An emergency stop button on a vehicle would stand 33 mm proud if it were mounted straight on the panel. We want a holder that sinks it to 18 mm or less, yet lets people hit it, grip it and twist it free.

- Panel: 1.5 mm sheet with a 48.5 mm hole that has a flat 23.25 mm from the centre. An M48 × 1.5 ring nut, 8 mm high, clamps from behind.
- Button: standard 22 mm type with a 22.3 mm hole and a key notch 3.2 mm wide, 24.1 mm across hole and notch. The head is 40 mm across and travels 5 mm.
- Neither holder nor button may turn when the head is twisted.
- Push force about 40 N.
- Indoors, 120 a year.

The holder is a cup, turned from yellow acetal bar, which takes a clean thread and needs no coating. The ground right round an emergency stop's red head must be yellow (IEC 60204-1), and natural acetal is white, so the bar is ordered coloured right through. The cup's floor lies 18 mm below the panel's face, so the head stands 15 mm proud. Latched, it is still 7 mm above the cup's 3 mm flange, enough to grip.

The bore is 43 mm, which leaves 1.5 mm round the head. At the mouth it flares to 49 mm for fingertips. The flange is 55 mm across and covers the panel's hole.

Twisting is resisted twice. A flat milled across the M48 thread, 23 mm from the axis, meets the flat in the panel. A notch broached in the 3 mm floor holds the button's key. The thread runs 13 mm down from the flange, so the nut engages fully behind the sheet. Below it the body narrows to 46 mm and passes through the nut.

The model, in CadQuery:

```python
"""Stop surround. A cup that sinks the button into the panel; origin in the panel's face."""

import cadquery as cq

SURROUND_D, SURROUND_H, SURROUND_R, SURROUND_BORE, SURROUND_FLARE, SURROUND_DEEP, SURROUND_FLOOR = 55, 3, 2, 43, 3, 18, 3
SURROUND_THREAD = 48
SURROUND_THREAD_L = 13
SURROUND_BODY = 46
STOP_HOLE = 22.3
STOP_NOTCH_W, STOP_NOTCH_OVER = 3.2, 24.1  # the button's key notch: its width, and the size across hole and notch

flat = cq.Workplane("XY", origin=(SURROUND_BODY / 2, 0, -SURROUND_THREAD_L)).box(
    SURROUND_D, SURROUND_D, SURROUND_THREAD_L, centered=(False, True, False)
)
flare = cq.Workplane(
    obj=cq.Solid.makeCone(
        SURROUND_BORE / 2,
        SURROUND_BORE / 2 + SURROUND_FLARE,
        SURROUND_FLARE,
        pnt=cq.Vector(0, 0, SURROUND_H - SURROUND_FLARE),
    )
)
notch = cq.Workplane("XY", origin=(0, 0, -SURROUND_DEEP - SURROUND_FLOOR)).box(
    STOP_NOTCH_OVER - STOP_HOLE / 2, STOP_NOTCH_W, SURROUND_FLOOR, centered=(False, True, False)
)

# yellow acetal, as the ground of a red stop head must be
cup = (
    cq.Workplane("XY")
    .circle(SURROUND_D / 2)
    .extrude(SURROUND_H)
    .faces(">Z")
    .edges()
    .fillet(SURROUND_R)
    .union(cq.Workplane("XY").circle(SURROUND_THREAD / 2).extrude(-SURROUND_THREAD_L))  # M48 x 1.5
    .union(cq.Workplane("XY").circle(SURROUND_BODY / 2).extrude(-(SURROUND_DEEP + SURROUND_FLOOR)))
    .cut(flat)
    .cut(cq.Workplane("XY", origin=(0, 0, SURROUND_H)).circle(SURROUND_BORE / 2).extrude(-(SURROUND_H + SURROUND_DEEP)))
    .cut(flare)  # room for the finger tips
    .cut(cq.Workplane("XY", origin=(0, 0, -SURROUND_DEEP)).circle(STOP_HOLE / 2).extrude(-SURROUND_FLOOR))
    .cut(notch)
)

result = cup
```
